A 50 W bulb lights the pipe above a crawler's camera. This part houses it and sits on the camera. Datum: bulb axis, at the front joint face; z runs rearward.

1. A front cover with a 51.2 mm bore seats at z = 0, with M4 screws 32 mm either side and 8.5 mm down. The joint is watertight at 10 m.
2. A soft ring, 46 mm in bore, backs the bulb's rim; its rear is at z = -11.5. The bulb, an MR16, tapers rearward: it is 42 mm in diameter at z = -7.5, 37 mm at z = -1.5 and 28 mm at z = 4.5.
3. The bulb holder's foot is at z = 35, with M3 screws 12 mm either side.
4. An M14 connector with a 6 mm tail enters at the rear, at z = 70.
5. The camera tube is 79 mm in diameter, its axis 59 mm below. Its 76 mm nose starts at z = 3, and knocks from ahead must not push the lamp back.
6. Two straps arrive 30 mm either side, 26 mm down, at z = 16.5, with M3 screws.
7. Smallest pipe: radius 101.5 mm, axis 62 mm below.
8. 150 a year.

Heat decides the material: 50 W must leave through the walls, so the body is solid 6061-T6, milled and anodised. It is 74 mm wide and 70 mm long behind the joint, 81.5 mm with its spigot, and its top is 28.5 mm above the bulb, well inside the smallest pipe.

Fifteen flutes, 4 mm in diameter and 44 mm long, add about a quarter to the curved surface. Their mouths are narrower than the drill, so they are drilled from the rear before the outline is milled and opens them.

In front, a 51.08 mm spigot enters the cover. Its O-ring groove leaves a squeeze of 23%, and its end backs the bulb's soft ring. Behind it a 35 mm cavity runs to the holder's floor, and an 8 mm way takes the wires to the connector.

The underside is a saddle to the camera tube. A 2.5 mm lip hangs in front of the nose and stops the lamp from being pushed back. Side feet take the straps' screws, with about 8 mm of thread each.

CAD program (CadQuery, mm):

```python
"""Lamp body."""

import math
import cadquery as cq

SLIP = 0.06
THIN_GROOVE_W = 2
THIN_GROOVE_H = 1.15
SOCKET_THREAD = 14
SOCKET_TAIL = 6
CAMERA_Z = 80
TUBE_D = 79
HOLDER_TAP = 7.5
LAMP_Z, BEZEL_X, LAMP_X, LAMP_END = 139, -82, -57, 13
BODY_R = 37
BODY_DROP = 8.5
EAR_R = 5
BODY_UNDER = 22
BODY_EDGE = 2.5
EAR_Y, EAR_TAP, SADDLE_DROP = BODY_R - EAR_R, 11, LAMP_Z - CAMERA_Z
FLUTES, FLUTE_STEP, FLUTE_D, FLUTE_L, FLUTE_SINK = 15, 14.5, 4, 44, 0.8
FOOT_HALF, FOOT_DROP, FOOT_L, APRON_T, APRON_R = 30, 32, 27, 2.5, 30.5
BULB_RIM = 2
BULB_SEAT = 9.5
BULB_ROOM = 51.2
CUSHION_BORE = 46
CUSHION_SET = 2
LAMP_CAVITY, LAMP_CAVITY_LEAD, LAMP_FLOOR, LAMP_WAY = 35, 3, 35, 8
BULB_SCREWS_Y = 12
BEZEL_SEAL_AT = 3
LAMP_SPIGOT_L = LAMP_X - BEZEL_X - BULB_SEAT - BULB_RIM - CUSHION_SET
BAND_X = -47
BAND_W = 13
BAND_SCREW_Z = 33


def half_section(*corners):
    """The outline of a turned piece from (radius, z) corners; a third number chamfers that corner."""
    points = []
    for before, corner, after in zip(corners[-1:] + corners[:-1], corners, corners[1:] + corners[:1]):
        here = cq.Vector(*corner[:2])
        if len(corner) > 2:
            points += [here + (cq.Vector(*other[:2]) - here).normalized() * corner[2] for other in (before, after)]
        else:
            points.append(here)
    return cq.Workplane("XZ").polyline(points).close()


def groove(r, floor, z, width):
    """The corners of a groove in a cylinder, going from z by width."""
    return (r, z), (floor, z), (floor, z + width), (r, z + width)


def lamp_outline():
    half = math.sqrt(BODY_R**2 - (BODY_UNDER - BODY_DROP) ** 2)
    return (
        cq.Workplane("XY")
        .moveTo(half, -BODY_UNDER)
        .threePointArc((0, BODY_R - BODY_DROP), (-half, -BODY_UNDER))
        .close()
    )


length = LAMP_END - LAMP_X
body = lamp_outline().extrude(length).faces(">Z").edges("%CIRCLE").chamfer(BODY_EDGE)

foot = (
    cq.Workplane("XY")
    .box(2 * FOOT_HALF, FOOT_DROP - BODY_UNDER, FOOT_L, centered=(True, False, False))
    .translate((0, -FOOT_DROP, 0))
    .cut(cq.Workplane("XY").center(0, -SADDLE_DROP).circle(APRON_R).extrude(FOOT_L))
)
tube = cq.Workplane("XY", origin=(0, -SADDLE_DROP, APRON_T)).circle(TUBE_D / 2).extrude(length)
flutes = (
    cq.Workplane("XY", origin=(0, -BODY_DROP, length))
    .polarArray(BODY_R - FLUTE_SINK, 90 - FLUTE_STEP * (FLUTES // 2), FLUTE_STEP, FLUTES, fill=False)
    .circle(FLUTE_D / 2)
    .extrude(-FLUTE_L)
)
body = body.union(foot).cut(tube).cut(flutes)

spigot = (BULB_ROOM - 2 * SLIP) / 2
body = body.union(
    half_section(
        (0, -LAMP_SPIGOT_L),
        (spigot, -LAMP_SPIGOT_L, 0.5),
        *groove(spigot, BULB_ROOM / 2 - THIN_GROOVE_H, -BEZEL_SEAL_AT - THIN_GROOVE_W, THIN_GROOVE_W),
        (spigot, 0),
        (0, 0),
    ).revolve(360, (0, 0, 0), (0, 1, 0))
)
body = body.cut(
    half_section(
        (0, -LAMP_SPIGOT_L),
        (CUSHION_BORE / 2, -LAMP_SPIGOT_L),
        (CUSHION_BORE / 2, -1),
        (LAMP_CAVITY / 2, -1, LAMP_CAVITY_LEAD),
        (LAMP_CAVITY / 2, LAMP_FLOOR),
        (0, LAMP_FLOOR),
    ).revolve(360, (0, 0, 0), (0, 1, 0))
)

way = cq.Workplane("XY").circle(LAMP_WAY / 2).extrude(length)
socket = cq.Workplane("XY", origin=(0, 0, length)).circle(SOCKET_THREAD / 2).extrude(-(SOCKET_TAIL + 2))
ear_taps = (
    cq.Workplane("XY")
    .pushPoints([(-EAR_Y, -BODY_DROP), (EAR_Y, -BODY_DROP)])
    .circle(4 / 2)
    .extrude(EAR_TAP)
)
holder_taps = (
    cq.Workplane("XY", origin=(0, 0, LAMP_FLOOR))
    .pushPoints([(-BULB_SCREWS_Y, 0), (BULB_SCREWS_Y, 0)])
    .circle(3 / 2)
    .extrude(HOLDER_TAP)
)
band_screws = (
    cq.Workplane("YZ", origin=(0, BAND_SCREW_Z - SADDLE_DROP, BAND_X + BAND_W / 2 - LAMP_X))
    .circle(3 / 2)
    .extrude(FOOT_HALF, both=True)
)
body = body.cut(way).cut(socket).cut(ear_taps).cut(holder_taps).cut(band_screws)

result = body
```
